Along each flank inside a drone's body run the motors' leads. They need a carrier that keeps them off sharp screw tips. Datum: body centre, x outward, y along the body, z = 0 on the floor panel.
- Posts of 8 mm diameter at x 78, y 0 and ±150; the deck lies at z 42.
- Battery straps end at x 66.5; the side wall's inner face is at x 109, and at y ±31, z 21 M3 screw tips come through it to x 105.6.
- M3 screw tips stand up to z 4.5.
- Leads: 4.2 mm power and 2.4 mm signal, for a front and a rear arm.
- At y ±90 three in-line connectors lie along y, each 6.5 in diameter and 28 long, on two 4.2 leads and one 2.4. They must stay mated under vibration, yet come out by hand from the battery's side.
- One design for both flanks; 80 a year.

The job calls for a trough, closed bridges and small spring slits in one piece, 80 times a year. Powder-printed PA12 gives all of that without a tool, insulates, and flexes enough to grip a lead.

The trough is 330 long, from x 68.5 to 105, with walls of 1.5. That leaves 0.6 to the screw tips in the side wall. Its underside is at z 6.5, 2 above the screw tips. The outer wall rises to 24 and the inner kerb only to 10, so the leads can be reached from the battery's side. Five closed bridges, through which they are threaded, hold them down.

Three eyes drop over the posts. They are 41.7 tall, so the deck traps the tray without screws. The middle one has a round bore of 8.4 and places the tray along the body. At the ends such bores might not go on: a print is true to about 0.3%, which is 0.45 over the 150 from the middle post, and they would have only 0.2 of play each side. A change of 40 K shifts them by another 0.5 against the aluminium frame. So both end bores are slots along y, 8.4 wide and 10.4 long, in eyes 13.2 long. Their play of 1.2 each way takes up the 0.95 that the two make together.

At each connector group two combs stand 29 apart and leave 0.5 at either end of the mated pair, so it can't part. Their slits open toward the battery, with throats 0.7 of the lead's diameter. The tray is symmetrical end to end, so a half turn suits the other flank.

The model, in CadQuery:

```python
"""Lead tray. Drawn in place on the +x flank, with the floor panel's top as z = 0; its three eyes slip over the posts."""

import cadquery as cq

ROOT_W = 42  # the room between floor panel and deck
ARM_LEAD = 4.2
SIGNAL = 2.4
INLINE_L = 14
STANDOFF_X = 78
STANDOFF_Y = (-150, 0, 150)
STANDOFF_D = 8
DUCT_L, DUCT_X, DUCT_Z, DUCT_T = 330, (68.5, 105), 6.5, 1.5  # lead tray: it carries the motors' leads over the screw tips of a flank; heights from the floor panel
DUCT_KERB, DUCT_WALL, DUCT_EYE, DUCT_PLAY = 10, 24, 11.2, 0.4
DUCT_SLOT = 2  # the end eyes and their bores are longer by this along y: for the print's error, and for heat and cold
BRIDGE_Y, BRIDGE_L, BRIDGE_X, BRIDGE_H = (-162, -85, 0, 85, 162), 6, 90.5, 28  # the leads run under these
STATION_X, STATION_Y, STATION_Z = 73, 90, (14.5, 21.5, 28.5)  # an arm's three connectors lie here, beside the battery
COMB_W, COMB_T, COMB_H, COMB_PLAY, COMB_THROAT = 10, 2, 33, 0.5, 0.7  # a comb at each end grips the leads and keeps the connectors shut; its slits, as a part of a lead
SHELL_GAP = 0.3

inner, outer = DUCT_X
floor = DUCT_Z + DUCT_T
tray = (
    cq.Workplane("XZ")
    .polyline([(inner, DUCT_Z), (outer, DUCT_Z), (outer, DUCT_WALL), (outer - DUCT_T, DUCT_WALL), (outer - DUCT_T, floor), (inner + DUCT_T, floor), (inner + DUCT_T, DUCT_KERB), (inner, DUCT_KERB)])
    .close()
    .extrude(DUCT_L / 2, both=True)
)

bridge = (
    cq.Workplane("XZ")
    .center((BRIDGE_X + outer) / 2, (DUCT_Z + BRIDGE_H) / 2)
    .rect(outer - BRIDGE_X, BRIDGE_H - DUCT_Z)
    .rect(outer - BRIDGE_X - 2 * DUCT_T, BRIDGE_H - DUCT_Z - 2 * DUCT_T)
    .extrude(BRIDGE_L / 2, both=True)
)
for y in BRIDGE_Y:
    tray = tray.union(bridge.translate((0, y, 0)))

comb = (
    cq.Workplane("XZ")
    .moveTo(inner, DUCT_Z)
    .rect(COMB_W, COMB_H - DUCT_Z, centered=False)
    .extrude(COMB_T / 2, both=True)
)
for z, d in zip(STATION_Z, (ARM_LEAD, ARM_LEAD, SIGNAL)):
    lead = cq.Workplane("XZ").moveTo(STATION_X, z).circle(d / 2).extrude(COMB_T, both=True)
    slit = cq.Workplane("XZ").moveTo(STATION_X - COMB_W / 2, z).rect(COMB_W, COMB_THROAT * d).extrude(COMB_T, both=True)
    comb = comb.cut(lead).cut(slit)
for end in (-1, 1):
    for side in (-1, 1):
        tray = tray.union(comb.translate((0, end * STATION_Y + side * (INLINE_L + COMB_PLAY + COMB_T / 2), 0)))

# the round eye places the tray
eye = cq.Workplane("XY").center(STANDOFF_X, STANDOFF_Y[1])
tray = tray.union(eye.circle(DUCT_EYE / 2).extrude(ROOT_W - SHELL_GAP))
tray = tray.cut(eye.circle((STANDOFF_D + DUCT_PLAY) / 2).extrude(ROOT_W - SHELL_GAP))

# the end eyes, then their slots
ends = cq.Workplane("XY").pushPoints([(STANDOFF_X, y) for y in STANDOFF_Y[::2]])
tray = tray.union(ends.slot2D(DUCT_SLOT + DUCT_EYE, DUCT_EYE, 90).extrude(ROOT_W - SHELL_GAP))
bore = STANDOFF_D + DUCT_PLAY
ends = cq.Workplane("XY").pushPoints([(STANDOFF_X, y) for y in STANDOFF_Y[::2]])
tray = tray.cut(ends.slot2D(DUCT_SLOT + bore, bore, 90).extrude(ROOT_W - SHELL_GAP))

result = tray
```
